On the front of a switchgear control cabinet, a raised red line diagram shows how current flows, and this piece is the line that comes down from an incoming supply to its main breaker's control. Going up from the top edge of the control's name plate, the line's path passes at 59 to 77 mm between two lamp name plates, 1.5 mm thick and 12.5 mm apart, and the supply's own name plate begins at 154 mm; below the control the diagram goes on with lines 9.5 mm wide. It must read as part of the same diagram and visibly come from the supply's name, on a flat painted steel door indoors, and we need 300 a year.

The piece only has to be seen, so it is a plain strip, laser-cut from 1 mm red acrylic and glued to the door. The colour goes right through, so a scratch doesn't show another one, and glue needs no holes in the door.

It is 9.5 mm wide, the same as the lines below the control. Between the two lamp name plates that leaves 1.5 mm on each side, enough to place it by eye without touching them.

The length is 94.4 mm. The lower end stops 0.4 mm above the control's name plate, so the line seems to run into it. The upper end stands 18 mm above the lamp name plates, where it can be seen to point at the supply's name, 59 mm further up. At 1 mm thick, the strip lies below the faces of the 1.5 mm plates beside it.

The part in OpenSCAD (millimetres):

```openscad
// Mimic source. The origin is the middle of the strip's glued face, 47.6 mm above the top edge of the control's name plate; y points up, z away from the door.

$fn = 96;

COLUMN = 127;
FIRST_ROW = 1277;
ROW_PITCH = 343;
STATIONS = [for (row = [1, 0], y = [-COLUMN, COLUMN]) [y, FIRST_ROW + row * ROW_PITCH]];
LAMP_SIDE = 38;
LEGEND = [63.5, 18];
LEGEND_PLACES = [[-LAMP_SIDE, 133], [LAMP_SIDE, 133], [0, 56]];
MIMIC = 9.5;
MIMIC_SHEET = 1;
MIMIC_TOP = 1780;
LEGEND_TOP = LEGEND_PLACES[2][1] + LEGEND[1] / 2 + 0.2;
SOURCE_RUN = [STATIONS[0][1] + LEGEND_TOP, MIMIC_TOP];

module mimic_strip(start, end) {
    translate([0, 0, MIMIC_SHEET / 2])
        cube([MIMIC, end - start - 0.4, MIMIC_SHEET], center = true);
}

mimic_strip(SOURCE_RUN[0], SOURCE_RUN[1]);
```
